This catch holds up the dump flap under a sandblast cabinet's hopper and is worked by a hand that may wear a glove. It turns on a fixed M5 stud that stands out level from the rear of the hopper's mouth, with a 5 mm spacer behind the catch and a spring washer and nut in front. The flap ends in a tongue 10 mm wide and 1.2 thick. Shut, the tongue lies centred below the stud with its underside 29.7 mm under the stud's axis, and it reaches 15 mm out from the mouth's face. To get there it must be lifted the last 1.5 mm against a foam pad, and it carries about 16 N of grit. The catch must not work loose by itself. Yearly need: 3,000.

Lifting the flap against its foam and holding it there are two different jobs, so the hook has two surfaces. A ramp leads in under the tongue and rises 3.5 mm over about 15 mm of travel. That covers the foam's 1.5 mm and leaves 2 for a flap that hangs a little low. Behind it, the seat is an arc struck about the stud at 30.1 mm. A load there points at the stud and has no lever to turn the hook back. The end of the slot meets the tongue's edge and stops the turn.

It is 2 mm steel, laser cut, so ramp and arc cost nothing extra. Tumbling takes off the sharp edges before the powder coat.

The handle runs 58 mm below the stud, and a 20 × 20 mm tab is folded out of its edge for the thumb. The hole is 5.3 mm, a close fit on the M5 stud.

CAD program (FreeCAD, mm):

```python
"""Flap lock. A hook, drawn shut about its stud: a long ramp leads its curved jaw under the flap's tongue."""

import FreeCAD as App
import Part
from FreeCAD import Vector
from math import hypot, sqrt

SHEET = 1.2
STRIP = 2
MOUTH_Z = 397
MOUTH_ROW = 422
FLAP_Z = MOUTH_Z - 3.5
TONGUE_W = 10
LOCK_L, LOCK_RAMP, LOCK_RISE = 54, 37, 3.5  # from the stud down to the thumb tab's lower edge (the handle ends 4 lower); the ramp's end, in degrees from the jaw's middle, and its rise


def round_corners(plate, corners, r):
    """Round the upright edges of the strip at the listed corners of its outline."""
    middles = [p + Vector(0, 0, -STRIP / 2) for p in corners]
    edges = [e for e in plate.Edges if any(e.CenterOfMass.distanceToPoint(m) < 0.01 for m in middles)]
    return plate.makeFillet(r, edges)


half, seat = TONGUE_W / 2, FLAP_Z - SHEET - MOUTH_ROW
jaw = hypot(seat, half)
ramp = App.Rotation(Vector(0, 0, 1), -LOCK_RAMP)
nose, chin = [ramp.multVec(Vector(0, -jaw - LOCK_RISE - more, 0)) for more in (0, 5)]

# the hook's outline
left, right = Vector(-half, seat, 0), Vector(half, seat, 0)
outline = [
    right,
    Vector(half, -jaw + 6, 0),
    Vector(-8, -jaw + 6, 0),
    Vector(-8, 8, 0),
    Vector(20, 8, 0),
    Vector(20, -LOCK_L - 4, 0),
    Vector(half, -LOCK_L - 4, 0),
    Vector(-half, -jaw - 9, 0),
    chin,
    nose,
]
chord = left - nose
sagitta = jaw - sqrt(jaw**2 - (chord.Length / 2) ** 2)
ramp_middle = (nose + left) * 0.5 + Vector(chord.y, -chord.x, 0).normalize() * sagitta
edges = Part.makePolygon(outline).Edges
edges.append(Part.Arc(nose, ramp_middle, left).toShape())
edges.append(Part.Arc(left, Vector(0, -jaw, 0), right).toShape())

lock = Part.Face(Part.Wire(edges)).extrude(Vector(0, 0, -STRIP))
lock = round_corners(lock, outline[3:7], 3)
lock = round_corners(lock, [nose, chin], 1.5)
lock = lock.cut(Part.makeCylinder(5.3 / 2, STRIP + 2, Vector(0, 0, -STRIP - 1)))

# thumb tab
y = -LOCK_L
top = 20 - STRIP
inner, outer = STRIP, 2 * STRIP  # the bend's radii, about x = 20, z = STRIP
s = sqrt(0.5)
p1, p2 = Vector(20, y, -STRIP), Vector(20 + outer, y, STRIP)
p3, p4 = Vector(20 + outer, y, top), Vector(20 + inner, y, top)
p5, p6 = Vector(20 + inner, y, STRIP), Vector(20, y, 0)
section = Part.Wire([
    Part.Arc(p1, Vector(20 + outer * s, y, STRIP - outer * s), p2).toShape(),
    Part.LineSegment(p2, p3).toShape(),
    Part.LineSegment(p3, p4).toShape(),
    Part.LineSegment(p4, p5).toShape(),
    Part.Arc(p5, Vector(20 + inner * s, y, STRIP - inner * s), p6).toShape(),
    Part.LineSegment(p6, p1).toShape(),
])
tab = Part.Face(section).extrude(Vector(0, 20, 0))
tab = tab.makeFillet(4, [e for e in tab.Edges if e.BoundBox.ZMin > top - 0.01 and e.BoundBox.YLength < 0.01])

result = lock.fuse(tab).removeSplitter()
Part.show(result)
```
